- Keeps the curved rear cover of a floor sweeper to its radius, so that it slides on without catching the deck above.
- The cover is a half cylinder of 1.5 mm aluminium 5052, 348.5 mm in inside radius and about 200 mm high. It is powder coated after joining.
- The rib sits 250 mm above the floor. A frame tube passes overhead from 264 mm up.
- At this height the space is free for 50 mm inward from the cover.
- Two side frames stand 268 mm from the centre line, and the cover slides on straight from behind.
- Load: hands pulling the cover off, about 25 N.
- 200 a year.

Thin sheet bends easily out of its curve but hardly at all in its own plane. A flat arc laid level inside the wall uses that. At 18 mm wide and 2 mm thick its second moment is 2 × 18³ / 12 = 972 mm⁴, against 200 × 1.5³ / 12 = 56 mm⁴ for the whole wall.

It is laser cut from aluminium 5052, the cover's own alloy, so it can be welded to it and coated with it. Its outer radius is 348.5 mm, the wall's inside, so it also serves as the gauge that the wall is pulled against for welding.

The 18 mm width uses little of the 50 mm available. The ends are cut straight, 240 mm each side of the centre line, which keeps them 28 mm inside the line of the side frames. The rib weighs about 50 g.

The straight cut alone would leave a sharp 43° point at the inner corner of each end, 18 mm in from the wall, where fingers curl over the top of the cover once it is off. So both corners are rounded to a radius of 5 mm, and the cut edges of the ends and the inner arc are broken by 0.3 mm. The outer arc's edges stay square, since they lie against the wall.

The part in OpenSCAD (millimetres):

```openscad
// Shell rib. Its underside is at z = 0, 250 above the floor; the origin is on the cover's axis, and -y points to the rear.

$fn = 96;
ARC_FN = 720;  // for the arcs about the cover's axis

DRUM_R = 350;
SHELL_T = 1.5;
SHELL_IN = DRUM_R - SHELL_T;
RIB_T = 2;
RIB_W = 18;
RIB_X = 240;
RIB_CORNER = 5;  // at the inner corner of each end
EDGE_BREAK = 0.3;  // on cut edges that a hand meets

eps = 0.01;

bore_r = SHELL_IN - RIB_W;

// centre of the corner's arc, which touches the bore and the end
corner_x = RIB_X - RIB_CORNER;
corner_y = -sqrt(pow(bore_r + RIB_CORNER, 2) - pow(corner_x, 2));


// A disc with both rims chamfered.
module corner_disc() {
    cylinder(r = RIB_CORNER - EDGE_BREAK, h = RIB_T);
    translate([0, 0, EDGE_BREAK])
        cylinder(r = RIB_CORNER, h = RIB_T - 2 * EDGE_BREAK);
}


// The right end, with its rounded inner corner; it runs out past the shell.
module rib_end() {
    hull()
        for (y = [corner_y, -DRUM_R])
            translate([corner_x, y, 0])
                corner_disc();
}


// The space inside the rib, flared at both faces to chamfer the inner arc.
module bore() {
    rotate_extrude($fn = ARC_FN)
        polygon([
            [0, -eps],
            [bore_r + EDGE_BREAK + eps, -eps],
            [bore_r, EDGE_BREAK],
            [bore_r, RIB_T - EDGE_BREAK],
            [bore_r + EDGE_BREAK + eps, RIB_T + eps],
            [0, RIB_T + eps]
        ]);
}


// The rib between the centres of its two corners.
module rib_middle() {
    difference() {
        linear_extrude(RIB_T)
            polygon([
                [0, 0],
                [-corner_x, corner_y],
                [-corner_x, -DRUM_R],
                [corner_x, -DRUM_R],
                [corner_x, corner_y]
            ]);
        bore();
    }
}


module rib() {
    intersection() {
        union() {
            rib_middle();
            rib_end();
            mirror([1, 0, 0])
                rib_end();
        }
        // the outer arc stays sharp, as it lies against the wall
        translate([0, 0, -eps])
            cylinder(r = SHELL_IN, h = RIB_T + 2 * eps, $fn = ARC_FN);
    }
}


rib();
```
